Design the part that joins a driven rear wheel to its steering spindle on a robotic mower; 30,000 are needed a year. Heights count from the ground under the steering axis: the wheel is 96 mm in diameter and 74 mm wide, and its fixed axle, at 48 mm, has shoulders 43 mm to each side, then M10 ends reaching to 63 mm with upright flats 8 mm apart. The hollow 20 mm spindle stands between 107 mm and its collar at 118 mm and must not turn or slip in the part, which swings inside a 113.6 mm hole at 107 to 110 mm; the motor's 3.5 mm lead leaves the axle 40 mm to one side and goes up the spindle's bore. Expect 80 N upward and 60 N sideways at the tyre, 4 Nm of drive and 4 Nm of steering, in wet grass.

Two legs, a crown and a lead channel in one stiff piece make a die casting in aluminium A380, painted against wet grass. Only the fits and clamping faces are machined, in one set-up: the spindle's seat is reamed to 19.97 mm for a knurled press fit, and the legs are milled to 5 mm where the axle's shoulders and nuts clamp them. The inside corners where legs, hub and rib meet the crown have a radius of 1.5 mm, as sharp ones would invite cracks in the casting and the die.

The axle slots are open at the bottom, so the wheel goes in with its lead already threaded. They narrow upward to 8.2 mm at the axle's flats and take the drive's reaction.

The crown is highest loaded beside its hub. One leg brings 71 N at 30 mm and 30 N at 61 mm, which gives about 39 MPa in the 4 mm plate alone. A rib on top lowers the plate's stress to about 18 MPa, but on the leg without lips the rib's own crest then carries about 54 MPa. That is a third of A380's yield strength of about 160 MPa, so the crown holds. The crown's corners turn within a radius of 53 mm, inside the hole's 56.8 mm. Two lips along one leg and under the crown bed the lead in a channel that narrows from 4.3 mm at its foot to 3.3 mm at the crown, where it grips the lead. Along the leg it is loose and only about 3.1 mm deep, so the lead stands out by up to 0.4 mm, about 1.5 mm from the tyre, and the channel alone wouldn't hold it there. It is therefore glued in along the leg with neutral-curing silicone, which doesn't attack aluminium: a bead is laid in the channel before the wheel goes in, the lead is pressed to the channel's floor, and the wheel stays still until the silicone has set.

The part in CadQuery (millimetres):

```python
"""Fork."""

import math
import cadquery as cq

REAR_R = 48
FORK_IN, FORK_OUT, CROWN_Z, FORK_HEM, FORK_PADS = 43, 48, 107, REAR_R - 10, REAR_R + 13
SPINDLE_D = 20
COLLAR = (118, 131)
SIDES = (-1, 1)


def tan(degrees):
    return math.tan(math.radians(degrees))


def across(half):
    """A whole outline from its half on the + side of its first coordinate."""
    return [*half, *[(-x, z) for x, z in reversed(half)]]


def cone(root, tip, d, draft):
    """A boss or a core pin, d across at its root."""
    high = tip - root
    return cq.Workplane(obj=cq.Solid.makeCone(d / 2, d / 2 - high * tan(draft), high, cq.Vector(0, 0, root)))


def side_view(points, half=300):
    """An outline (x, z) drawn along y."""
    return cq.Workplane("XZ").polyline(points).close().extrude(half, both=True)


def front_view(points, half):
    """An outline (y, z) drawn along x."""
    return cq.Workplane("YZ").polyline(points).close().extrude(half, both=True)


AXLE_FLAT = 4
ROOT_R, ROOT_SUNK = 1.5, 0.05  # inside corners at the crown; those of legs and rib start a little inside it, so that the solids cross cleanly
machined = True

hem = FORK_HEM

# crown and hub
fork = (
    cq.Workplane("XY", origin=(0, 0, CROWN_Z))
    .sketch().rect(38, 2 * FORK_OUT + 3).vertices().fillet(2).finalize()
    .extrude(4, taper=3)
    .union(cone(CROWN_Z + 1, COLLAR[0], 31, 3))
)
fork = fork.edges(cq.selectors.NearestToPointSelector((0, 0, CROWN_Z + 4))).fillet(ROOT_R)  # the foot of the hub

# legs
leg = (
    front_view([
        (FORK_IN - 5, CROWN_Z + 1),
        (FORK_IN - 5, CROWN_Z + ROOT_SUNK),
        (FORK_IN - 1.3, CROWN_Z + ROOT_SUNK),
        (FORK_IN - 0.3, hem),
        (FORK_OUT + 0.3, hem),
        (FORK_OUT + 1.5, CROWN_Z),
        (FORK_OUT + 1.5, CROWN_Z + 1),
    ], 30)
    .edges(cq.selectors.NearestToPointSelector((0, FORK_IN - 1.3, CROWN_Z + ROOT_SUNK)))
    .fillet(ROOT_R)
    .intersect(side_view([(-19, CROWN_Z), (-12, hem), (12, hem), (19, CROWN_Z)]))
)
fork = fork.union(leg).union(leg.mirror("XZ"))

# rib
rib = side_view(across([
    (4, CROWN_Z + 1),
    (4, CROWN_Z + 4 - ROOT_SUNK),
    (1.37, CROWN_Z + 4 - ROOT_SUNK),
    (1.1, COLLAR[0] - 1),
]), 60)
for s in SIDES:
    rib = rib.edges(cq.selectors.NearestToPointSelector((s * 1.37, 0, CROWN_Z + 4 - ROOT_SUNK))).fillet(ROOT_R)
fork = fork.union(rib.intersect(front_view(across([
    (FORK_OUT, CROWN_Z + 1),
    (FORK_OUT - 1, CROWN_Z + 4.5),
    (14, COLLAR[0] - 1),
]), 5)))

# the motor's lead is bedded in this channel, and glued in with silicone along the leg
lips = front_view([
    (13, CROWN_Z + 1),
    (13.3, CROWN_Z - 4.5),
    (33, CROWN_Z - 4.5),
    (38.6, CROWN_Z - 10),
    (39.3, FORK_PADS + 1),
    (FORK_IN + 1, FORK_PADS + 1),
    (FORK_IN + 1, CROWN_Z + 1),
], 6)
outside = side_view(across([
    (9.4 / 2, CROWN_Z + 1),
    (9.4 / 2 - (CROWN_Z + 1 - FORK_PADS) * tan(1), FORK_PADS),
]))
channel = side_view(across([
    (4.3 / 2, FORK_PADS),
    (4.3 / 2 - (CROWN_Z + 2 - FORK_PADS) * tan(0.6), CROWN_Z + 2),
]))
fork = fork.union(lips.intersect(outside).cut(channel))

# axle slots
fork = fork.cut(side_view([
    (-AXLE_FLAT - 0.4, hem - 1),
    (-AXLE_FLAT - 0.1, REAR_R + 3.1),
    (-2.4, REAR_R + 5),
    (2.4, REAR_R + 5),
    (AXLE_FLAT + 0.1, REAR_R + 3.1),
    (AXLE_FLAT + 0.4, hem - 1),
]))

if machined:
    fork = fork.cut(
        cq.Workplane("XY", origin=(0, 0, CROWN_Z - 1))
        .circle((SPINDLE_D - 0.03) / 2)
        .extrude(COLLAR[0] + 1 - (CROWN_Z - 1))
    )
    for a, b in ((30, FORK_IN), (FORK_OUT, 60)):
        fork = fork.cut(
            cq.Workplane("XY", origin=(0, 0, hem - 1))
            .pushPoints([(0, s * (a + b) / 2) for s in SIDES])
            .rect(60, b - a)
            .extrude(FORK_PADS - (hem - 1))
        )
else:
    fork = fork.cut(cone(CROWN_Z - 1, COLLAR[0] + 1, SPINDLE_D - 0.5, 2))

result = fork
```
